A sampler's arm turns on a column, and a skirt on the arm's cover keeps drips out of the joint. Where the arm leaves the head, the skirt has an opening. Close it.

Origin: column axis, at the arm beam's flat underside; z up, the arm toward −x, mm. The skirt is 2.2 thick, of outside radius 55 at its rim (z=−20), narrowing 1° upward. The opening's sides stand at y=−35.3 and −1.2 at z=0, and at y=−36.7 and 0.2 at the rim. The beam has M3 threads at (−35,−27) and (−35,−11). The column ends at z=−15 with a radius of 48, has 48.1 at the height of the skirt's rim, and must never be touched. A motor needs everything inward of x=−25.

The cover comes down over your part after it is fitted. A carriage parks just outside, so nothing may stand proud. Black, splashed, unloaded; 300 yearly.

The piece continues the skirt's cone: the same outside radius, the same 1° and the same 2.2 mm wall, so it ends flush and drips run past the joint. Its inside is 52.8 mm in radius at the rim, 4.7 mm clear of the column.

Its side edges follow the opening's lean with a gap of 0.3 mm. Because the opening widens downward, the cover can be lowered over the fitted insert and the gap closes only at the end.

A 3 mm flange on top lies against the beam and takes two M3 screws through 3.4 mm holes. It stops near x = −28, short of the motor, and its underside is 12 mm above the column.

A cone with leaning flanks and an inner flange would need a mould of its own. For 300 a year I print it in PA12 and dye it black.

The model, in CadQuery:

```python
"""Skirt insert. Here z counts from the bench: the beam's underside, z=0 in the brief, lies at ARM_BOTTOM = 279."""

import math
import cadquery as cq

CLEAR = {2.5: 2.9, 3: 3.4, 4: 4.5, 5: 5.5}  # clearance holes, ISO 273 medium
SHUT_DRAFT, SHUT_LAND = 4, 0.3  # the lean of a moulded opening's edges, on which the mould's halves shut, and how far the core stands out past the wall

HEAD_R = 55
HEAD_BOTTOM = 259
ARM_BOTTOM = 279
ARM_Y, ARM_W, ARM_TIP = -19, 32, -292
COVER_WALL = 2.2
COVER_DRAFT = 1
SLOT_TOP, SLOT_END = 300, -264  # the slot that the carriage reaches through
SKIRT_GAP, SKIRT_FLANGE, SKIRT_FLANGE_X, SKIRT_SCREWS = 0.3, 3, -30, [(-35, ARM_Y - 8), (-35, ARM_Y + 8)]  # closes the skirt under the arm


def leaning(xs, ys, zs):
    """A block whose top lies between two x and two y, and which widens downward."""
    height = zs[1] - zs[0]
    spread = height * math.tan(math.radians(SHUT_DRAFT))
    return (
        cq.Workplane("XY", origin=(sum(xs) / 2, sum(ys) / 2, zs[0]))
        .rect(xs[1] - xs[0] + 2 * spread, ys[1] - ys[0] + 2 * spread)
        .extrude(height, taper=SHUT_DRAFT)
    )


def head_cone(wall, top):
    narrow = (top - HEAD_BOTTOM) * math.tan(math.radians(COVER_DRAFT))
    return (
        cq.Workplane("XZ")
        .polyline([(0, HEAD_BOTTOM), (HEAD_R - wall, HEAD_BOTTOM), (HEAD_R - wall - narrow, top), (0, top)])
        .close()
        .revolve(360, (0, 0, 0), (0, 1, 0))
    )


def cover_underside(gap=0):
    """What is cut away under the arm, whose walls end at the beam, and the slot in its rear wall; with a gap, what the skirt's insert fills of it."""
    half = ARM_W / 2 + SHUT_LAND - gap
    under = leaning((ARM_TIP - SHUT_LAND, SKIRT_FLANGE_X), (ARM_Y - half, ARM_Y + half), (HEAD_BOTTOM, ARM_BOTTOM))
    slot = leaning((SLOT_END, SKIRT_FLANGE_X), (ARM_Y, ARM_Y + half), (HEAD_BOTTOM, SLOT_TOP))
    return under.union(slot)


result = (
    head_cone(0, ARM_BOTTOM)
    .cut(head_cone(COVER_WALL, ARM_BOTTOM - SKIRT_FLANGE))
    .intersect(cover_underside(SKIRT_GAP))
    .faces(">Z")
    .workplane(origin=(0, 0, ARM_BOTTOM))
    .pushPoints(SKIRT_SCREWS)
    .hole(CLEAR[3], SKIRT_FLANGE)
)
```
